A satellite antenna with a compass stands on a short mast above one arm of a spraying multicopter, away from the main currents. This part holds the mast on the arm.

- Arm: level carbon tube, 32 mm outside, with a smooth surface that must not be drilled. The part can be slid on from the tube's end before assembly.
- Mast: upright aluminium tube, 7 mm outside, crossing the arm's axis. It is bonded in, and its foot stands 18 mm above that axis.
- Antenna: 45 g, centred about 82 mm above the arm's axis. It must stay upright under 6 g in any direction.
- A spray hose runs beneath the arm, so stay within 20 mm below its axis.
- Non-magnetic, because of the compass.
- Rain, sun, farm chemicals.
- 100 a year.

Since the tube can't be drilled, the part grips it by friction. It is a ring with a 32 mm bore, 16 mm long and 2.5 mm thick, slit on one side. An M3 screw through two lugs, 22 mm from the axis, closes the 1.5 mm slit. Below the arm the ring reaches 18.5 mm, inside the hose's limit.

The antenna at 6 g pulls with 2.6 N, which at 82 mm tries to turn the clamp with 0.22 N m. Only 200 N in the screw, with a friction of 0.2 on both halves, holds 0.2 x 2 x 200 N x 16 mm = 1.3 N m.

On top rises a round socket, 15 mm thick at its foot and 11 mm at its mouth. Its 7.2 mm hole is 10 mm deep and leaves 0.1 mm of glue all round the mast.

Ring, lugs and socket print as one piece in nylon powder, without a mould, and nylon doesn't disturb the compass.

The model, in CadQuery:

```python
"""Mast clamp. A slit ring on the stub, whose axis is x, with a socket for the antenna's mast."""

import cadquery as cq

CLEAR = {3: 3.4, 4: 4.5, 5: 5.5}  # clearance holes
STUB_D = 32
MAST_D = 7
MAST_FOOT = 18

MAST_LUG = (-22, 5)  # y of the clamp screw, half the lug's height

y, half = MAST_LUG

ring = cq.Workplane("YZ").circle((STUB_D + 5) / 2).extrude(8, both=True)
socket = (
    cq.Workplane("XZ")
    .polyline([(0, 0), (7.5, 0), (7.5, MAST_FOOT + 1), (5.5, MAST_FOOT + 10), (0, MAST_FOOT + 10)])
    .close()
    .revolve(360, (0, 0, 0), (0, 1, 0))
)
lug = cq.Workplane("XY", origin=(0, y - 4, 0)).box(9, 4 - y, 2 * half, centered=(True, False, True))

stub_bore = cq.Workplane("YZ").circle(STUB_D / 2).extrude(8, both=True)
mast_bore = cq.Workplane("XY", origin=(0, 0, MAST_FOOT)).circle((MAST_D + 0.2) / 2).extrude(10)
slit = cq.Workplane("XY", origin=(0, y - 4, 0)).box(16, 4 - y, 1.5, centered=(True, False, True))
screw_hole = cq.Workplane("XY", origin=(0, y, -half)).circle(CLEAR[3] / 2).extrude(2 * half)

result = (
    ring.union(socket)
    .union(lug)
    .cut(stub_bore)
    .cut(mast_bore)
    .cut(slit)
    .cut(screw_hole)
)
```
